This fitting joins the end of a hollow brace, 20 mm wide and 9 mm high, to the flat ear of a collar on a spraying drone's arm tube. The origin is the brace's upright 4.5 mm hole at the height of the ear's underside, with x along the brace toward the arm, y to the left and z up: the brace's top lies at z = -4 mm, it ends at x = 14, and a 3.4 mm hole crosses it sideways at x = 8, half-way up. The ear takes an M4 bolt at (24.2, -8.0), whose nut, 7 mm across flats, sits under the fitting, and an M3 screw with a 5.5 mm head, from below, at (17.2, 4.2); the arm's axis crosses the brace's line at x = 50 at 60°, and the collar's round part bulges 22 mm from it. The brace carries 320 N either way, in the open, and 1,200 fittings of this hand are needed yearly.

The brace's line passes between the two ear fasteners, 8.0 mm from one and 4.2 mm from the other. They share the 320 N as about 110 N on the M4 and 210 N on the M3, and neither has to stop the fitting from turning.

I make it as a 4 mm top plate with two cheeks that straddle the brace. The channel is 20.2 mm wide, so the brace drops in with 0.1 mm a side, and the cheeks, 2.9 mm thick, take the cross bolt. They end at x = 12.5, which leaves room for the M4's nut: it reaches past y = -11, where a longer cheek would stand. The screw head lies between the cheeks' lines, 0.5 mm beyond the brace.

The brace's middle lies 6.5 mm below the plate's, so the force also bends the plate. At the M3 hole that makes about 36 MPa, which is little for 6061-T6. The plate's edge by the arm runs parallel to the tube, 22.5 mm from its axis, just clear of the collar's bulge.

All cuts are open from above, below or the side, so it is milled from a block and cross-drilled in a jig.

The part in FreeCAD (millimetres):

```python
"""Mirrored strut lug."""

import math

import FreeCAD as App
import Part
from FreeCAD import Vector

CLEAR = {3: 3.4, 4: 4.5, 5: 5.5}
COLLAR_R = 305
COLLAR_BOLT_Y = 26.5
SADDLE_FROM = 278
SADDLE_TO = 310
LUG_SCREW_R = 291
STRUT_PIN = (286, 43.5)  # the upright bolt at a strut's end
STRUT_W = 20
STRUT_H = 9
STRUT_OVER, STRUT_CROSS = 14, 8  # its end and its cross bolt, beyond the upright bolt
LUG_T, LUG_CHEEK, LUG_MOUTH, LUG_EDGE = 4, 3, 8, 22.5


def polar(r, angle, side=0.0):
    """The point r along a line at that angle, and side to the left of it."""
    c, s = math.cos(math.radians(angle)), math.sin(math.radians(angle))
    return r * c - side * s, r * s + side * c


def bore(point, way, d, depth):
    return Part.makeCylinder(d / 2, depth, Vector(*point), Vector(*way))


def in_lug(r, y):
    """A point of the arm's frame in the lug's, whose x runs along the strut toward the arm."""
    x, side = polar(r - STRUT_PIN[0], 60, y - STRUT_PIN[1])
    return x, side


LUG_HALF = STRUT_W / 2 + LUG_CHEEK
LUG_HOLES = [((0, 0), CLEAR[4]), (in_lug(COLLAR_R, COLLAR_BOLT_Y), CLEAR[4]), (in_lug(LUG_SCREW_R, COLLAR_BOLT_Y), CLEAR[3])]
LUG_CHEEK_END = STRUT_OVER - 1.5


def make_strut_lug():
    height = LUG_T + STRUT_H
    plan = [(-LUG_MOUTH, LUG_HALF), (-LUG_MOUTH, -LUG_HALF), (STRUT_OVER, -LUG_HALF), in_lug(SADDLE_FROM + 4, LUG_EDGE), in_lug(SADDLE_TO, LUG_EDGE), (25, LUG_HALF)]
    outline = Part.makePolygon([Vector(x, y, 0) for x, y in plan + plan[:1]])
    lug = Part.Face(outline).extrude(Vector(0, 0, -height))
    # only the upright edges have their centre at mid-height
    corners = [e for e in lug.Edges if abs(e.CenterOfMass.z + height / 2) < 0.01]
    lug = lug.makeFillet(1.5, corners)

    slot_w = STRUT_W + 0.2
    channel = Part.makeBox(80, slot_w, STRUT_H, Vector(-40, -slot_w / 2, -height))
    beyond = Part.makeBox(40, 60, STRUT_H, Vector(LUG_CHEEK_END, -30, -height))
    lug = lug.cut(channel.fuse(beyond)).removeSplitter()

    for (x, y), d in LUG_HOLES:
        lug = lug.cut(bore((x, y, -height - 1), (0, 0, 1), d, height + 2))
    return lug.cut(bore((STRUT_CROSS, -20, -LUG_T - STRUT_H / 2), (0, 1, 0), CLEAR[3], 40))


result = make_strut_lug().mirror(Vector(0, 0, 0), Vector(0, 1, 0))
Part.show(result)
```
